Two electronic units, an arm controller of 1.7 kg and a computer of 1.3 kg, need a second storey in the dry, closed electrics bay of a robot cart, 200 times a year. Four pillars with M4 threads in their tops stand at the corners of a 468 × 120 mm rectangle; along its length from the middle, the controller is centred 94 mm to one side, with M4 fixings on 242 × 90 mm, and the computer 136 mm to the other, with fixings on 172 × 90 mm. The top of an RF generator lies 15 mm below the pillars' tops, and a technician must be able to unscrew either unit from above.

Only 30 N rests on it, so sag over the 468 mm span decides the thickness. A flat sheet 136 mm wide and 2.66 mm thick has a second moment of 213 mm⁴. With all the weight in mid-span it sags 30 × 468³ / (48 × 210,000 × 213) = 1.4 mm. That is harmless above a 15 mm gap, so the sheet needs no folded edges and comes off the laser finished.

Galvanised steel needs no paint inside a dry bay.

The outline runs 8 mm past the pillar holes on every side, with 5 mm corners. Eight 5.4 mm holes take self-clinching M4 nuts, pressed in from below, so both units unscrew from above without a spanner underneath. The nuts hang 2 mm down, still clear of the generator. Four 4.5 mm holes fit the pillars.

The part in CadQuery (millimetres):

```python
"""Shelf. Its underside lies on z = 0, and the middle of the four pillars at x = 34, y = -105; the controller stands toward -x."""

import cadquery as cq

CONTROLLER, COMPUTER = (-60, -105, 230, 130, 60), (170, -105, 160, 130, 55)
SHELF_X = (-200, 268)
SHELF_Y = (-165, -45)
SHELF_T = 2.66
CLEARANCE = {3: 3.4, 4: 4.5, 5: 5.5, 6: 6.6, 8: 9}
CLINCH = {3: (6.3, 1.5, 4.2), 4: (7.9, 2, 5.4)}  # self-clinching nuts: across, high, and the sheet's hole
SIDES = (-1, 1)


def unit_screws(unit):
    """The four screws in the flanges of an electric unit."""
    x, y, length, width, _ = unit
    return [(x + i * (length + 12) / 2, y + k * (width - 40) / 2) for i in SIDES for k in SIDES]


SHELF_PILLARS = [(x, y) for x in SHELF_X for y in SHELF_Y]
SHELF_NUTS = unit_screws(CONTROLLER) + unit_screws(COMPUTER)

(x0, x1), (y0, y1) = SHELF_X, SHELF_Y
result = (
    cq.Workplane("XY")
    .center((x0 + x1) / 2, (y0 + y1) / 2)
    .rect(x1 - x0 + 16, y1 - y0 + 16)
    .extrude(SHELF_T)
    .edges("|Z")
    .fillet(5)
    .faces(">Z")
    .workplane(origin=(0, 0, 0))
    .pushPoints(SHELF_PILLARS)
    .hole(CLEARANCE[4])
    .faces(">Z")
    .workplane(origin=(0, 0, 0))
    .pushPoints(SHELF_NUTS)
    .hole(CLINCH[4][2])
)
```
